Please design the bracket that closes a stack of circuit boards in a drone's tail. Datum: the lower ends of four spacers, z = 0, on the stack's axis.

- Four M3 studs pass down on a 30.5 mm square; nuts go on from below.
- A regulator board hangs upright with its back at y = −8, facing −Y. Its holes lie at x = ±16.5, z = −11.9 and −36.9, and take 2.2 mm tapping screws.
- Someone pushes a USB plug into that board at x = 3, z = −43.4, toward +Y. Allow 35 N.
- A capacitor 12.5 mm across stands at x = 31, from z = 8 to −17. Its solder legs mustn't carry its shaking.
- The transmitter above has a heat sink that needs air.

It runs warm and dry, with motor vibration. 300 a year.

The faces to be held lie in three directions, which suits nylon powder printing: no supports, no tool, and PA12 takes vibration and self-tapping screws well.

A plate of 38 x 38 x 3 mm sits on the studs, with a 22 mm hole under the heat sink. A ring on one side surrounds the capacitor with 0.3 mm all round, to be filled with silicone.

Two legs, each 3 mm thick, drop to the lower board screws. They taper from 14 mm deep at the plate to 4.5 mm at the end, following the bending from the USB plug. The leg nearer the plug takes 35 × 19.5 / 33 = 21 N, and its stress stays under 14 MPa. The plate beside it sees about 18 MPa, less than half of the nylon's strength.

Four bosses of 5 mm stand out to the board's back. Their 1.7 mm pilot holes are 6.5 mm deep, more than the screws reach.

The model, in CadQuery:

```python
"""Board hanger. Hangs under the stack: carries the regulator board and steadies the capacitor.

The model's z = 0 is the plate's underside; the spacers' lower ends, the brief's datum, are at z = 3.
The constants named _Z count from a level 21.6 mm above that datum.
"""

import cadquery as cq

WAY = (31, 11)
STACK = 30.5  # 30.5 mm board stack, M3
M3_CLEAR = 3.4
NUT_H = 4
BOARD_T = 1.6
SPACER_H = 7
ESC_T = 2
ESC_Z = -NUT_H - ESC_T
VTX_Z = ESC_Z - SPACER_H - BOARD_T
HANGER_W = 38
HANGER_T = 3
CAPACITOR_D = 12.5
HANGER_Z = VTX_Z - SPACER_H - HANGER_T
REG_Y = -8
REG_Z = -50.5
REG_HOLES = (33, 25)
REG_HOLES_Y = 4.5

holes = [(x, REG_Z + REG_HOLES_Y + z - HANGER_Z) for x in (-REG_HOLES[0] / 2, REG_HOLES[0] / 2) for z in (-REG_HOLES[1] / 2, REG_HOLES[1] / 2)]
low, back = holes[0][1], REG_Y + 6.5

ring = cq.Workplane("XY").center(WAY[0], 0).circle(CAPACITOR_D / 2 + 2.3).extrude(HANGER_T)
arm = cq.Workplane("XY").center((WAY[0] + STACK / 2) / 2, 0).rect(WAY[0] - STACK / 2, 10).extrude(HANGER_T)
hanger = (
    cq.Workplane("XY")
    .rect(HANGER_W, HANGER_W)
    .extrude(HANGER_T)
    .edges("|Z")
    .fillet(3.5)
    .union(ring)
    .union(arm)
    .faces(">Z")
    .workplane(origin=(0, 0, 0))
    .pushPoints([(0, 0)])
    .hole(2 * 11)
    .pushPoints([(WAY[0], 0)])
    .hole(CAPACITOR_D + 2 * 0.3)
    .rarray(STACK, STACK, 2, 2)
    .hole(M3_CLEAR)
)

for side in (-1, 1):
    rib = (
        cq.Workplane("YZ", origin=(side * REG_HOLES[0] / 2, 0, 0))
        .polyline([(REG_Y + 2, 0), (REG_Y + 2, low), (back, low), (8, 0)])
        .close()
        .extrude(1.5, both=True)
    )
    hanger = hanger.union(rib)

board_face = cq.Workplane("XZ", origin=(0, REG_Y, 0))
bosses = board_face.pushPoints(holes).circle(2.5).extrude(REG_Y - back)
pilots = board_face.pushPoints(holes).circle(0.85).extrude(-6.5)  # pilots for 2.2 mm screws
hanger = hanger.union(bosses).cut(pilots)

result = hanger
```
